**Background:** An outdoor car charger blows its warm air out through a louvred cover on each side wall. The joint between cover and wall must keep rain out of the cabinet.

- Datum: the middle of the wall's opening, which is 102 mm wide and 220 mm high with 3 mm corners.
- Cover: flat, 122 x 250 mm with 6 mm corners, on the same middle. It comes off for work on the fan.
- Eight M3 screws hold the cover, 56 mm to either side, at 39 and 117 mm above and below the datum. Round each lies a steel spacer, 6 mm in diameter and 1 mm thick, which sets the gap between cover and wall.
- A fan box passes through the opening, so nothing may stand into it.
- Outside air of -25 to 50 °C, exhaust air 15 K warmer, sun and rain; IP54.
- 4,000 a year.

The joint is a flat gap of 1 mm, held by the spacers, so the seal only has to be thicker than that and soft. I use closed-cell EPDM foam, 1.5 mm thick. The screws squeeze it by a third, and it soaks up no water. An adhesive back keeps it on the cover when the cover comes off.

The outline follows the cover and the inside follows the opening. That leaves a band 10 mm wide at the sides and 15 mm at top and bottom.

Eight holes of 6.2 mm let the spacers bear on cover and wall directly. If foam lay under them, the gap would depend on how hard each screw is tightened. At the sides 1.9 mm of foam remains both inside and outside each hole, so the seal runs on past the screws.

All edges are square to the sheet, so one stroke of a steel-rule die cuts the whole part.

The model, in OpenSCAD:

```openscad
// Outlet gasket.

$fn = 96;

FOAM_T = 1.5;  // flat foam gasket, free
SPACER_D = 6;  // DIN 988, 3 mm bore; they lie in the gasket's holes and set its squeeze
SPACER_PLAY = 0.2;
OUTLET_W = 122;
OUTLET_H = 250;
OUTLET_R = 6;
OUTLET_OPENING = [102, 220];
OPENING_R = 3;
OUTLET_PITCH = [112, 78];
OUTLET_ROWS = 4;

module rounded_rectangle(size, r) {
    offset(r = r)
        square([size[0] - 2 * r, size[1] - 2 * r], center = true);
}

module gasket() {
    translate([0, 0, -FOAM_T])
        linear_extrude(height = FOAM_T)
            difference() {
                rounded_rectangle([OUTLET_W, OUTLET_H], OUTLET_R);
                rounded_rectangle(OUTLET_OPENING, OPENING_R);
                for (x = [-0.5, 0.5], row = [0 : OUTLET_ROWS - 1])
                    translate([x * OUTLET_PITCH[0], (row - (OUTLET_ROWS - 1) / 2) * OUTLET_PITCH[1]])
                        circle(d = SPACER_D + SPACER_PLAY);
            }
}

gasket();
```
